The user of a window cleaning robot takes off this ring to wash the cloth stretched over it. Datum: glass plane on the pad's axis; mm.

- The cloth is 3 thick, wraps underside and outer edge, and is held by an elastic hem 124 across. With it, the pad may be 147 across, as a second pad turns 148 away.
- The ring goes up onto a disc: rim R56.2 from z 6.8 to 11, swelling to R57 at z 13.6, with a chamfer 0.9 wide and 0.63 high up to z 14.5; foot at z 6.2.
- Twelve radial spokes under the disc's web (z 12.5), 1.1 to 1.3 thick, have edges pointed at 50° at z 6.5 and reach R54.
- The robot's base is at z 18.
- Torque is 2 N m; 38 N of suction should press only near the pad's edge.
- Fitting: any angle, by hand, under 50 N, many times, wet.
- 120,000 a year.

Repeated snapping in the wet points to polypropylene, moulded. Six fingers, 6 mm wide and 1.5 mm thick, stand about 8 mm tall to their barbs and spring out 0.7 mm. The root strain is 3 x 1.6 x 0.7/(2 x 8.1²) = 2.6 %, which PP bears repeatedly. I estimate a push of about 35 N, to be tested. In the mould a blade behind each finger draws first, so the finger can bend as its barb strips off.

The disc has twelve spokes, so I give the ring 72 pointed teeth: every spoke finds a gap within 2.5°.

Only a land from R62 outward lies at z 3; the floor inside steps up to 4.4. That puts the pressure at the edge. Thirty-six small studs at R66 bite into the cloth's back and turn it. The outer wall has R70.5, which leaves the cloth its 3 mm. The fingers end at z 16.8, 1.2 mm under the base.

The part in build123d (millimetres):

```python
"""Cloth ring. It goes on at any angle: the crown turns it into mesh before the fingers rub. The six fingers then climb the disc's ramp under about 35 N, and hook over its edge with 25 N each; a thumb on the rim peels them off one by one."""

import math
from build123d import *

DOWN = (Align.CENTER, Align.CENTER, Align.MAX)
PAD_D = 147
PAD_H = 15.5
CLOTH_T = 3
RING_R, RING_TOP = PAD_D / 2 - CLOTH_T, PAD_H - CLOTH_T  # this leaves room for the cloth, and the pads stand 1 apart
LAND_R, LAND_T, SHELF_Z = 62, 2, 4.4  # only the ring's outer land bears on the glass, so the vacuum acts out to radius 66
DISC_R = 57
DISC_TOP = 14.5
DISC_FOOT = 6.2
DISC_PARTING = 13.6
DISC_CHAMFER = 0.9
TEETH, CROWN, TOOTH_GAP, TOOTH_TOP, TOOTH_SLOPE = 72, (51.6, 53.4), 1.6, 12.2, 50  # the ring's crown, with its inner and outer radius
FINGERS, FINGER_W, FINGER_T, FINGER_GAP, BARB, HOLD_ANGLE, RING_PLAY = 6, 6, 1.5, 1.5, 0.7, 55, 0.2
STUDS, STUD_R, STUD_D, STUD_H = 36, 66, 1.6, 0.8


def tan(angle):
    return math.tan(math.radians(angle))


def section(points):
    """A half-section of (radius, height) points, to be revolved about Z."""
    return Face(Wire.make_polygon([(r, 0, z) for r, z in points]))


def crown_tooth():
    """One of the pointed teeth between which the disc's spokes settle."""
    inner, outer = CROWN
    half = math.pi * outer / TEETH - TOOTH_GAP / 2
    shoulder = TOOTH_TOP - half * tan(TOOTH_SLOPE)
    with BuildPart() as tooth:
        with BuildSketch(Plane.YZ.offset(inner - 1)) as gable:
            Polygon((-half, DISC_FOOT), (half, DISC_FOOT), (half - 0.04, shoulder), (0, TOOTH_TOP), (0.04 - half, shoulder), align=None)
            fillet(gable.vertices().group_by(Axis.Y)[-1], 0.1)
        extrude(amount=outer - inner + 2)
        with BuildSketch(Plane.XY.offset(DISC_FOOT)):
            with Locations(((inner + outer) / 2, 0)):
                Rectangle(outer - inner, 3 * half)
        extrude(amount=TOOTH_TOP - DISC_FOOT, taper=2, mode=Mode.INTERSECT)
    return tooth.part


seat, tip, land = DISC_R + RING_PLAY, DISC_R - BARB, CLOTH_T + LAND_T
hook = DISC_TOP - (tip - (DISC_R - 0.04 - DISC_CHAMFER)) / tan(HOLD_ANGLE)  # here the barb's tip lies on the disc's chamfer
top = hook + 0.3 + (seat + 0.1 - tip) / tan(25)
finger = section([(seat, DISC_FOOT), (seat + FINGER_T + 0.1, DISC_FOOT), (seat + FINGER_T - 0.05, top), (seat + 0.1, top), (tip, hook + 0.3), (tip, hook), (seat + 0.08, hook - (seat + 0.08 - tip) / tan(HOLD_ANGLE))])
finger_arc, inner = math.degrees(FINGER_W / seat), CROWN[0] - 0.6
with BuildPart() as ring:
    revolve(section([(inner, SHELF_Z), (LAND_R - (SHELF_Z - CLOTH_T), SHELF_Z), (LAND_R, CLOTH_T), (RING_R, CLOTH_T), (RING_R - 0.1, RING_TOP), (RING_R - 2.1, RING_TOP), (RING_R - 2.25, land),
                     (LAND_R + 0.8, land), (LAND_R + 0.8 - (DISC_FOOT - land), DISC_FOOT), (seat + 1.8, DISC_FOOT), (seat + 1.7, DISC_TOP), (seat + 0.5, DISC_TOP), (seat + 0.08, DISC_PARTING),
                     (seat, DISC_FOOT), (inner, DISC_FOOT)]))
    fillet(ring.edges().filter_by(GeomType.CIRCLE).filter_by_position(Axis.Z, land, land).sort_by(SortBy.RADIUS)[-1], 0.6)
    fillet(ring.edges().filter_by(GeomType.CIRCLE).filter_by(lambda e: e.radius > RING_R - 0.5), 1.5)
    with BuildSketch(Plane.XY.offset(DISC_TOP)):  # gaps in the guide wall free the fingers
        with PolarLocations(seat + 1, FINGERS):
            Rectangle(5, FINGER_W + 2 * FINGER_GAP)
    extrude(amount=DISC_FOOT - DISC_TOP, taper=1, mode=Mode.SUBTRACT)
    for k in range(FINGERS):
        revolve(finger.rotate(Axis.Z, k * 360 / FINGERS - finger_arc / 2), Axis.Z, finger_arc)
    with PolarLocations(0, TEETH, 180 / TEETH):
        add(crown_tooth())
    with Locations((0, 0, CLOTH_T)):  # studs bite into the cloth's back and drive it
        with PolarLocations(STUD_R, STUDS):
            Cone(STUD_D / 2 - 0.2, STUD_D / 2, STUD_H, align=DOWN)

result = ring.part
```
